A cleaning robot looks for stairs with an infrared lamp and a phototransistor side by side on a small board, facing down into a clear cup. We need the piece between board and cup that holds the two light paths apart and aims them at the floor. Measured down from the board's face, the cup's inside is 7.2 × 22 mm to a step at 7.0 mm, then 6 × 22 mm to its floor at 13.8 mm, both widths taken at the board's face and tapering 0.6° a side. Lamp and receiver stand up to 5.3 mm tall, one on each side of the board's middle. Two screws outside the cup clamp the board down over it. There is no load beyond that, and dust stays outside the cup. The yearly need is 450,000.

Light that leaks from lamp to receiver would read as floor, so the wall between them must run unbroken from the board to the cup's floor. I mould the holder in black ABS as a stepped block that follows the cup with 0.06 mm of clearance a side. The board traps it, so it needs no fastening.

Two channels pass through it, each 8.7 mm long at the top. Their upper part is 4.9 mm wide and 5.7 mm deep, which takes the 5.3 mm components. Below that they narrow to 3.5 mm, and by draft to 3.3 mm at the exit, which limits the view sideways. The dividing wall is 1.8 mm thick at the top and thickens downward. All faces taper one way, so two plain mould halves part at the top face.

CAD program (CadQuery, mm):

```python
"""Drop sensor holder. Black: one channel for the lamp and one for the receiver, from the board down to the cup's floor.

The board's face is at z = THIN (1.5), and the cup's floor lies 13.8 below it, at z = -12.3.
"""

import cadquery as cq

THIN = 1.5
DRAFT = 0.6
SIDES = (-1, 1)                                 # left, right
DROP_STEP, DROP_FLOOR = -5.5, -12.3             # inside a drop sensor's cup


def rect(width, length, r, centres=((0, 0),)):
    return cq.Sketch().push(list(centres)).rect(width, length).reset().vertices().fillet(r).reset()


def pad(outline, z0, z1, draft=DRAFT):
    """Extrudes outlines from z0, where they have their size, to z1, narrowing by the draft."""
    return cq.Workplane("XY", origin=(0, 0, z0)).placeSketch(outline).extrude(z1 - z0, taper=draft)


part = pad(rect(2 * 2.94, 2 * 10.94, 1), THIN, DROP_FLOOR)
part = part.union(pad(rect(2 * 3.54, 2 * 10.94, 1), THIN, DROP_STEP + 0.1))
for half, floor in ((2.45, DROP_STEP + 1.3), (1.8, DROP_FLOOR - 0.1)):
    channels = rect(2 * half, 9.6 - 0.9, 0.6, [(0, s * (0.9 + 9.6) / 2) for s in SIDES])
    part = part.cut(pad(channels, THIN + 0.1, floor))

result = part
```
